A belt gearbox has fixed shafts, and its second belt needs tightening. Design the bearing carrier that lets us shift the middle shaft.

The housing is an aluminium plate 24 mm thick; its rear face is the datum. It has a 32 mm through-hole. The hole's centre lies 1 mm to one side of the line that joins the middle shaft to the output shaft, 63.1 mm away.

- Two ball bearings, 10 × 22 × 6 mm, sit at 0 to 6 mm and 18 to 24 mm and are pressed into your part.
- The shaft must shift by at least 0.7 mm either way along that line.
- Behind the datum a pulley starts at 5.5 mm.
- An M6 set screw from the plate's edge, at 12 mm, locks the setting.
- Fitters use a hook spanner for 40 to 42 mm.

Belt pull reaches 235 N when a brake slips, at up to 384 rpm. Yearly quantity: 600.

Turning an eccentric sleeve moves the shaft without slots or loose plates. The bearing axis is offset by 1 mm from the outside, so it starts on the line between the shafts. A turn of 45° shifts it 0.7 mm along that line, and 90° gives the full 1 mm.

The cartridge is turned from 6061-T6 bar. Its barrel is 31.96 mm in diameter, a sliding fit in the hole. A flange, 42 mm across and 4 mm thick, stops it against the rear face and leaves 1.5 mm to the pulley. Eight notches, 5 mm wide and 3 mm deep, take the hook spanner.

Both bearing seats are bored to 21.98 mm for a light press fit, with a 19 mm shoulder between them. The wall is 4 mm at its thinnest beside the seats. The set screw presses halfway between them, where at least 5.4 mm of metal keeps it from denting a seat.

The model, in CadQuery:

```python
"""Layshaft cartridge."""

import cadquery as cq

DRIVE_T = 24
LEAD_IN = 0.5
CARTRIDGE_D = 32
CARTRIDGE_FLANGE = (42, 4)
CARTRIDGE_THROW = 1
NOTCHES, NOTCH_W, NOTCH_DEPTH = 8, 5, 3  # for a hook spanner DIN 1810, 40 to 42
CARTRIDGE_R = CARTRIDGE_D / 2 - 0.02
SHAFT_BEARING = (10, 22, 6)
GRIP = 0.02  # interference of the bearing seats


def turned(profile, x=0, y=0):
    """Revolves (radius, z) about z."""
    return cq.Workplane("XZ", origin=(x, y, 0)).polyline(profile).close().revolve(360, (0, 0, 0), (0, 1, 0))


SEAT_D, SHOULDER_D = SHAFT_BEARING[1] - GRIP, SHAFT_BEARING[1] - 3


def bearing_seats(x, y, start):
    """Two seats with a shoulder between them, each with its lead-in."""
    r, shoulder, width = SEAT_D / 2, SHOULDER_D / 2, SHAFT_BEARING[2]
    profile = [
        (0, start),
        (r + LEAD_IN, start),
        (r, start + LEAD_IN),
        (r, width),
        (shoulder, width),
        (shoulder, DRIVE_T - width),
        (r, DRIVE_T - width),
        (r, DRIVE_T - LEAD_IN),
        (r + LEAD_IN, DRIVE_T),
        (0, DRIVE_T),
    ]
    return turned(profile, x, y)


CARTRIDGE_PROFILE = [
    (0, -CARTRIDGE_FLANGE[1]),
    (CARTRIDGE_FLANGE[0] / 2, -CARTRIDGE_FLANGE[1]),
    (CARTRIDGE_FLANGE[0] / 2, 0),
    (CARTRIDGE_R, 0),
    (CARTRIDGE_R, DRIVE_T - LEAD_IN),
    (CARTRIDGE_R - LEAD_IN, DRIVE_T),
    (0, DRIVE_T),
]

notches = (
    cq.Workplane("XY")
    .polarArray(CARTRIDGE_FLANGE[0] / 2, 0, 360, NOTCHES)
    .slot2D(2 * NOTCH_DEPTH, NOTCH_W)
    .extrude(-CARTRIDGE_FLANGE[1])
)

cartridge = (
    turned(CARTRIDGE_PROFILE)
    .cut(notches)
    .cut(bearing_seats(0, -CARTRIDGE_THROW, -CARTRIDGE_FLANGE[1]))
)

result = cartridge
```
